Two of these tubes lift the coolant ports of a cold plate above a drip tray, so that hose joints never sit in the air duct below. Taking the plate's top edge as zero, the tray is a 1.2 mm sheet with its upper face at 14.2 mm; a rubber grommet in it, with an 8 mm bore, seals round the tube and ends at 16.2 mm. The lower end is vacuum brazed into a 5 mm hole that opens into the coolant channel 6 mm down. The upper end takes a swivel fitting with an M5 stud 4.5 mm long and a face seal. Pressure reaches 1.7 bar, and a hose 21 mm above the plate may be tugged with 20 N. Coolant is water and glycol, in contact with aluminium. Make 2,000 a year.

Aluminium 6061-T6 matches the plate for brazing and corrosion and is aged with it afterwards. The riser is turned from bar and tapped in one chucking.

The 8.5 mm body stretches the grommet by 0.5 mm. It is 16.7 mm long, so its sealing face stands 0.5 mm above the grommet and a spanner can turn the fitting freely. That face is 1.35 mm wide round the thread, inside a 0.4 mm chamfer.

The M5 thread is 6 mm deep for the 4.5 mm stud, with 2 mm of tapping drill below it and a 3 mm bore beyond.

A 4.9 mm spigot leaves 0.05 mm all round for filler. At 5 mm long it stops 1 mm short of the channel. The tug bends it with 20 × 21 = 420 N mm, about 42 MPa even if the shoulder takes nothing.

CAD program (build123d, mm):

```python
"""Port riser. Carries a port of the cold plate up through the drip tray."""

from build123d import *

PORT_D = 5
BRAZE_GAP = 0.1
RISER_D, RISER_H, RISER_BORE, RISER_TAP, SPIGOT_L = 8.5, 16.7, 3, 6, 5  # tapped M5
TAP_DRILL = {3: 2.5, 4: 3.3, 5: 4.2}


def turned(*profile):
    with BuildPart() as body:
        with BuildSketch(Plane.XZ):
            Polygon(*profile, align=None)
        revolve(axis=Axis.Z)
    return body.part


r, bore, drill, spigot = RISER_D / 2, RISER_BORE / 2, TAP_DRILL[5] / 2, (PORT_D - BRAZE_GAP) / 2
tapped = RISER_H - RISER_TAP

result = turned((bore, -SPIGOT_L), (spigot, -SPIGOT_L), (spigot, 0), (r, 0), (r, RISER_H - 0.4), (r - 0.4, RISER_H),
              (2.5, RISER_H), (2.5, tapped), (drill, tapped), (drill, tapped - 2), (bore, tapped - 2 - 0.6 * (drill - bore)))
```
